- Two rows of battery blocks lie on their sides in a drawer, lid facing lid, 9 mm apart. Live tabs stand 6 mm out of both lids. This part keeps the rows apart so that no tab touches the opposite lid.
- Each one must stay on its lid while the rows are lowered in. Along the row, it has 23 mm between the nearest tabs, less the room for their push-on receptacles.
- Blocks are 70 high; the cover is 71 above the surface they lie on.
- If the drawer is turned on its side, one row (9.25 kg) rests on the spacers; at worst one takes all 91 N.
- Two 24 AWG wires, twisted together and each up to 1.4 mm over the insulation, run along the gap near the top and need holding there. They are laid in from above.
- Insulating and flame-retardant, 0 to 40 °C.
- 20,000 a year.

The part fills a fixed gap and must insulate, so it is a plain post moulded in flame-retardant ABS: 9 mm across the gap, 10 mm along the row and 68 mm high. That is just lower than the blocks and leaves room beside the tabs for their receptacles. Transfer tape on one of the two sides that face the lids keeps it on its lid while the rows are lowered in.

A solid post would be thick enough to sink and cool slowly. Three pockets from each face leave a 2 mm web in the middle and walls of 2 mm. Below the eye the web alone has about 2 x 63 = 126 mm² across the gap, so 91 N gives 0.7 MPa.

At the top is an eye of 2.8 mm, open upward through a 1.8 mm mouth. The wires go in one at a time, with their twist opened at the eye, and side by side they can't slip out together. The top corners are chamfered 2 mm. The sides have 0.5° of draft from the middle, so the mould parts there and opens with a straight pull.

The model, in FreeCAD:

```python
"""Row spacer. Rigid post between two lids, which keeps the terminals off the other row; the eye at its top holds the two wires. Drawn lying down: y is up, z runs along the row, and the origin is in the middle of its foot"""

import math

import FreeCAD as App
import Part
from FreeCAD import Vector

ROW_GAP = 9
SPACER_W = 10
SPACER_H = 68
SPACER_WALL = 2
EYE_D, EYE_MOUTH, EYE_Z = 2.8, 1.8, 64.5

cell = (EYE_Z - EYE_D / 2 - SPACER_WALL) / 3


def outline(inset, z):
    """Post outline with its top corners chamfered, moved inwards by inset"""
    x = ROW_GAP / 2 - inset
    top = SPACER_H - inset
    leg = 2 - (2 - math.sqrt(2)) * inset
    points = [(-x, inset), (x, inset), (x, top - leg), (x - leg, top), (leg - x, top), (-x, top - leg), (-x, inset)]
    return Part.makePolygon([Vector(px, py, z) for px, py in points])


def pocket_outline(inset, z):
    """Rounded rectangle around the origin, moved inwards by inset"""
    x = (ROW_GAP - 2 * SPACER_WALL) / 2 - 1
    y = (cell - SPACER_WALL) / 2 - 1
    arcs = [
        Part.makeCircle(1 - inset, Vector(cx, cy, z), Vector(0, 0, 1), angle, angle + 90)
        for cx, cy, angle in ((x, y, 0), (-x, y, 90), (-x, -y, 180), (x, -y, 270))
    ]
    edges = []
    for i, arc in enumerate(arcs):
        edges.append(Part.makeLine(arcs[i - 1].Vertexes[-1].Point, arc.Vertexes[0].Point))
        edges.append(arc)
    return Part.Wire(edges)


# Half of the post, on one side of the mould's parting plane
inset = SPACER_W / 2 * math.tan(math.radians(0.5))
half = Part.makeLoft([outline(0, 0), outline(inset, SPACER_W / 2)], True, True)

# Pockets, with a rounded floor
depth = (SPACER_W - SPACER_WALL) / 2
floor = SPACER_W / 2 - depth
inset = depth * math.tan(math.radians(1))
pocket = Part.makeLoft([pocket_outline(inset, floor), pocket_outline(0, SPACER_W / 2)], True, True)
pocket = pocket.makeFillet(0.5, [e for e in pocket.Edges if e.CenterOfMass.z < floor + 0.01])
for i in (-1, 0, 1):
    half = half.cut(pocket.translated(Vector(0, (SPACER_WALL + 3 * cell) / 2 + i * cell, 0)))

spacer = half.fuse(half.mirror(Vector(0, 0, 0), Vector(0, 0, 1)))

# Eye, open at the top
eye = Part.makeCylinder(EYE_D / 2, SPACER_W, Vector(0, EYE_Z, -SPACER_W / 2))
mouth = Part.makeBox(EYE_MOUTH, ROW_GAP, SPACER_W, Vector(-EYE_MOUTH / 2, EYE_Z, -SPACER_W / 2))
spacer = spacer.cut(eye.fuse(mouth)).removeSplitter()

result = spacer
Part.show(result)
```
